This is the front housing of a drone's day and thermal camera head, rainproof and light; 300 a year. From the head's centre (x sideways, y aft, z up), the lenses look forward at x 3: the thermal one at z −5 behind a 22 mm window ring, the day one at z 23.5 in a hood of 19 mm that steps to 15 mm at 6.5 mm depth. Their carrier plate lands at y −8 on M2 screws at (x, z) 3, −28; −8.5, 15 and 17, 15. A rear cover with a gasket closes at y 11.5, with M2 screws at x ±19, z ±30. A 21 mm pitch motor carries the head on an axis along x through y −4.5, z 1.9; its face is at x −17.5, with three M2 screws on a 15 mm circle, put in from inside, and leads through its centre. A fixed tab on the yoke, 1 mm thick at radius 11.25, stands 45° below straight ahead of the axis, spans 16° between the centres of its round ends and reaches in to x −20.9; it must stop the head 135° down and 45° up. The yoke stands at x −25, and 41.5 mm behind the axis.

Lens seats, motor seat and carrier bosses must stay true to each other, so all are cut in one block of aluminium 6061-T6. Milling needs no tooling, and the metal spreads the cameras' heat. The outside is painted.

The shell is 46 mm wide, 68 mm high and 32.5 mm deep. That leaves 2 mm to the yoke beside it, and its corners turn clear of the yoke behind. The front is bevelled and the main walls are 1.5 mm thick. Most of the room's inside corners have a radius of 3.2 mm for the cutter. The room's own corners are cut off, which leaves metal for the cover's four screws.

The motor sits 5.5 mm deep in the side, against a 2 mm wall with a 7 mm hole for the leads. Three 3 mm holes in the opposite wall let a screwdriver reach its screws; silicone plugs then close them against the rain. An arc slot round the motor, 2 mm wide, takes the tab and ends where the travel does.

The part in CadQuery (millimetres):

```python
"""Camera shell."""

import math
import cadquery as cq

AXIS_Y, AXIS_Z = -4.5, 1.9  # the pitch axis in the head, through its centre of mass
LINER_D = 7
GM_D = 21
GM_H = 12
GM_PCD = 15
PITCH_RANGE = (-135, 45)
STOP_R, STOP_T, STOP_HALF = 11.25, 1, 8  # the end stops' tabs: radius, thickness and half their arc
PITCH_STOP = (315, 11, 2)
HEAD_W = 46
HEAD_H = 68
HEAD_R = 6
FACE_Y = -21
SPLIT_Y = 11.5
HEAD_WALL = 1.5
HEAD_FACE = [(-20, -24), (20, -24), (20, 26), (-11, 26), (-20, 14)]
HEAD_STEP = (-12, -16)
HEAD_STEP_DEEP = 2.5
LENS_X = 3
THERMAL_Z = -5
DAY_Z = 23.5
RETAINER_D = 22
DAY_RING_D = 19
DAY_BORE = 15
DAY_SEAT = 6.5
CARRIER_Y = -8
PITCH_WALL = -15.5
PITCH_SEAT = -17.5
HEAD_TIER, HEAD_BOSS = -11, 5  # the room's floor, and the bosses on it that bear the carrier
HEAD_POCKETS = [((PITCH_WALL, 21.5, -25, 11), (HEAD_TIER, -15.5)), ((-9.5, 19, -22, 11), (-15.5, FACE_Y + HEAD_WALL)), ((PITCH_WALL, 0, -13, 11), (-15.5, FACE_Y + HEAD_WALL))]  # x, x, z, z; top and floor
CARRIER_SCREWS = [(3, -28), (-8.5, 15), (17, 15)]
SHELL_SCREWS = [(x, z) for x in (-19, 19) for z in (-30, 30)]
DIMPLES = [(-9, -26.5), (16, -26.5)]


def polar(r, angle):
    return r * math.cos(math.radians(angle)), r * math.sin(math.radians(angle))


def bores(spots, y, d, depth):
    """Rods at those x, z from y on, toward +y (or toward -y if the depth is negative)."""
    return cq.Workplane("XZ", origin=(0, y, 0)).pushPoints(spots).circle(d / 2).extrude(-depth)


def prism(sketch, span):
    """The sketch (it lies in x, z) drawn out along y."""
    return cq.Workplane("XZ", origin=(0, span[0], 0)).placeSketch(sketch).extrude(span[0] - span[1])


def panel(u, v, r):
    """A rectangle between those limits, with round corners."""
    return (
        cq.Sketch()
        .push([(sum(u) / 2, sum(v) / 2)])
        .rect(abs(u[1] - u[0]), abs(v[1] - v[0]))
        .reset()
        .vertices()
        .fillet(r)
        .reset()
    )


GM_SCREWS = [polar(GM_PCD / 2, a) for a in (30, 150, 270)]

# where the gimbal motor's foot lies: its rotor looks along x, and the leads leave toward y
PITCH_ROTOR = cq.Plane(origin=(PITCH_SEAT - GM_H, AXIS_Y, AXIS_Z), xDir=(0, 0, -1), normal=(1, 0, 0))
PITCH_SLOT = (GM_H - PITCH_SEAT - HEAD_W / 2, GM_H - PITCH_SEAT - HEAD_W / 2 + 2.5)


def bow(motor, r, width, angles, span):
    """A round-ended arc about a gimbal motor."""
    a0, a1 = angles
    mid, half = (a0 + a1) / 2, width / 2
    inner, outer = r - half, r + half
    (x0, y0), (dx0, dy0) = polar(r, a0), polar(half, a0 - 90)
    (x1, y1), (dx1, dy1) = polar(r, a1), polar(half, a1 + 90)
    return (
        cq.Workplane(motor)
        .workplane(offset=span[0])
        .moveTo(*polar(inner, a0))
        .threePointArc(polar(inner, mid), polar(inner, a1))
        .threePointArc((x1 + dx1, y1 + dy1), polar(outer, a1))
        .threePointArc(polar(outer, mid), polar(outer, a0))
        .threePointArc((x0 + dx0, y0 + dy0), polar(inner, a0))
        .close()
        .extrude(span[1] - span[0])
    )


def slot_ends(stop, travel):
    """The angles of a slot's two ends, which its tab meets at the ends of that travel."""
    angle, r, width = stop
    play = math.degrees(math.acos((r ** 2 + STOP_R ** 2 - ((width - STOP_T) / 2) ** 2) / (2 * r * STOP_R)))
    return angle + travel[0] - STOP_HALF + play, angle + travel[1] + STOP_HALF - play


def screws_of(motor, z, d, depth):
    return cq.Workplane(motor).workplane(offset=z).pushPoints(GM_SCREWS).circle(d / 2).extrude(depth)


def head_room():
    x, z, cut = HEAD_W / 2 - HEAD_WALL, HEAD_H / 2 - HEAD_WALL, 8
    corners, boss = [(x, z - cut), (x - cut, z), (cut - x, z), (-x, z - cut)], [(-x, 11.5 + x + PITCH_WALL), (PITCH_WALL, 11.5)]
    points = [*corners, *((u, AXIS_Z + v) for u, v in boss), *((u, AXIS_Z - v) for u, v in boss[::-1]), *((u, -v) for u, v in corners[::-1])]
    return cq.Sketch().polygon([*points, points[0]]).vertices().fillet(3.2).reset()


def head_tier():
    """The room's floor round the carrier's bosses, two of which stand out from the walls."""
    r, ((x0, z0), island, (x1, z1)) = HEAD_BOSS / 2, CARRIER_SCREWS
    span = (HEAD_TIER, CARRIER_Y)

    def at_wall(edge):
        c = edge.Center()
        return (abs(c.x - x0) < r + 0.1 and c.z < z0 - r) or (abs(c.z - z1) < r + 0.1 and c.x > x1 + r)

    return (
        prism(head_room(), span)
        .cut(prism(panel((x0 - r, x0 + r), (z0 + r, -HEAD_H), r - 0.1), span))
        .cut(prism(panel((x1 - r, HEAD_W), (z1 - r, z1 + r), r - 0.1), span))
        .edges("|Y")
        .filter(at_wall)
        .fillet(2.1)
        .cut(bores([island], HEAD_TIER, HEAD_BOSS, CARRIER_Y - HEAD_TIER))
    )


def head_step(grow):
    return panel((-40, HEAD_STEP[0] + grow), (-50, HEAD_STEP[1] + grow), 3.2 + grow)


depth = SPLIT_Y - FACE_Y
face = cq.Workplane("XZ", origin=(0, FACE_Y, 0)).polyline(HEAD_FACE).close()
back = face.offset2D(depth, "intersection").translate((0, depth, 0))
facets = cq.Solid.makeLoft([face.val(), back.val()], True)
step = (
    cq.Workplane("XZ", origin=(0, FACE_Y - 0.5, 0))
    .placeSketch(head_step(0.5), head_step(-HEAD_STEP_DEEP).moved(cq.Location(cq.Vector(0, 0, -HEAD_STEP_DEEP - 0.5))))
    .loft(ruled=True)
)
thermal, day = (LENS_X, THERMAL_Z), (LENS_X, DAY_Z)

body = (
    prism(panel((-HEAD_W / 2, HEAD_W / 2), (-HEAD_H / 2, HEAD_H / 2), HEAD_R), (FACE_Y, SPLIT_Y))
    .intersect(cq.Workplane(obj=facets))
    .cut(step)
    .cut(bores(DIMPLES, FACE_Y, 1.5, 3.6))
    .cut(bores([thermal], FACE_Y, RETAINER_D + 0.05, 5))
    .cut(bores([day], FACE_Y, DAY_RING_D + 0.1, DAY_SEAT))
    .cut(bores([day], FACE_Y, DAY_BORE + 0.05, 20))
)

# inside
body = body.cut(prism(head_room(), (CARRIER_Y, SPLIT_Y))).cut(head_tier())
for (x0, x1, z0, z1), (top, floor) in HEAD_POCKETS:
    body = body.cut(prism(panel((x0, x1), (z0, z1), 3.2), (floor, top)))

result = (
    body.cut(bores(CARRIER_SCREWS, CARRIER_Y, 2, -5.6))
    .cut(bores(SHELL_SCREWS, SPLIT_Y, 2, -7))
    .cut(cq.Workplane(PITCH_ROTOR).circle((GM_D + 0.05) / 2).extrude(GM_H))
    .cut(bow(PITCH_ROTOR, *PITCH_STOP[1:], slot_ends(PITCH_STOP, PITCH_RANGE), PITCH_SLOT))
    .cut(cq.Workplane(PITCH_ROTOR).workplane(offset=GM_H).circle(LINER_D / 2).extrude(3))
    .cut(screws_of(PITCH_ROTOR, GM_H, 2.2, 3))
    .cut(screws_of(PITCH_ROTOR, GM_H + 35, 3, 10))
)
```
